The two legs of a wheeled stand need a tie that also carries the panel. Datum: the stand's middle, heights from the floor.

The legs' inner faces stand at x ±245, and the tie must butt on both to set their distance. From each leg a steel spigot, 55 deep, 65 high and 80 long, points inward with its top at 140 mm; the tie slides over it. An M8 wing screw enters each spigot from the front at x ±205, 107 mm above the floor, and clamps the tie. Loosened, it must let each leg move out by 15 mm or more for a wider panel.

Two rubber cushions, 85 x 20, lie on top, centred at x ±165, with their undersides at 142 mm. Each brings 195 N. On an uneven floor the tie may be twisted by 65 N·m. Indoors and dry; 1,000 a year.

A closed tube resists the twist and slides over the spigots, so I take steel box section, 60 x 70 with a 2 mm wall. Its 56 x 66 bore leaves 1 mm in all each way. Sawn square to 490 mm, its ends set the legs' distance.

Each wing screw gets a slot milled in the front wall only, 10 wide and 86 long, starting 15 mm from the end. The screw sits 40 mm from the end, so the leg can move out 21 mm.

The slots are the weak places. Under 65 N·m the front wall carries 560 N of shear, and the 30 mm strips above and below the slot share it. Each bends with 280 N x 43 mm over a section modulus of 300 mm³, or 40 MPa, against 235 for this steel. The weight adds only a few MPa.

CAD program (CadQuery, mm):

```python
"""Cross member. The origin is the tube's middle, 107 mm above the floor; the front faces -Y."""

import cadquery as cq

LEG_X = 270
LEG_W = 50
TUBE_WALL = 2
TUBE_R = 4
CROSS_L = 2 * LEG_X - LEG_W  # pushed home against its ends, the legs stand at the panel's width
CROSS_D, CROSS_H, SLOT_X, SLOT_L, SLOT_W = 60, 70, 187, 86, 10


def box_section(length, w, h, wall, r):
    outer = cq.Workplane("XY").box(length, w, h).edges("|X").fillet(r)
    inner = cq.Workplane("XY").box(length, w - 2 * wall, h - 2 * wall).edges("|X").fillet(r - wall)
    return outer.cut(inner)


slots = (
    cq.Workplane("XZ")
    .pushPoints([(-SLOT_X, 0), (SLOT_X, 0)])
    .slot2D(SLOT_L, SLOT_W)
    .extrude(CROSS_D)
)
cross = box_section(CROSS_L, CROSS_D, CROSS_H, TUBE_WALL, TUBE_R).cut(slots)

result = cross
```
